One piece must seal two electrical pins and the wall round them in a vacuum gauge head.

Everything is measured from the pocket axis. The pocket is 10 mm across and is entered through an 11 mm mouth with a cone 0.9 mm long. The pins are 1.5 mm thick, 1.6 mm either side of the axis, with ends pointed to 0.9 mm. Two rigid discs close on the seal until a metal stop leaves exactly 3.9 mm between them.

One side sees down to 0.0008 mbar and, in a fault, 9 bar; the other is room air. The head is baked at 100 °C, and the seal must still have room to grow then. It should give off little gas. Quantity is 2,000 a year.

FKM stands the bake and gives off little gas once post-cured. The seal is compression moulded, with through holes.

It is 5 mm long when free, so the stop shortens it by 1.1 mm, or 22%. The outside is 10.2 mm for the 10 mm pocket, and the holes are 1.3 mm for the 1.5 mm pins, so both surfaces are gripped before the discs close.

Rubber hardly compresses in volume, so it needs somewhere to go. Bevels of 2.1 mm at both ends leave a band 0.8 mm wide at full diameter and bring the volume to about 273 mm³. The closed room holds 292 mm³, so it is 93% full. An 80 K bake adds about 4%, which makes it 97% full and still leaves space. The bevels also guide the seal through the cone.

The model, in build123d:

```python
"""Seal. Free. Shortened by 22% between the discs, it packs wall and pins and fills 93% of its room, 97% in a bake."""

from build123d import *

SEAL_D = 10.2
SEAL_FREE = 5
SEAL_BEVEL = 2.1
SEAL_HOLE = 1.3
FEED_R = 1.6
DOWN = (Align.CENTER, Align.CENTER, Align.MAX)


def rims(part, d, *heights):
    """The round edges of diameter d at these heights."""
    return [e for e in part.edges().filter_by(GeomType.CIRCLE)
            if abs(2 * e.radius - d) < 0.3 and any(abs(e.arc_center.Z - z) < 0.01 for z in heights)]


with BuildPart() as seal:
    Cylinder(SEAL_D / 2, SEAL_FREE, align=DOWN)
    chamfer(rims(seal, SEAL_D, 0, -SEAL_FREE), SEAL_BEVEL)
    with PolarLocations(FEED_R, 2):
        Hole(SEAL_HOLE / 2)

result = seal.part
```
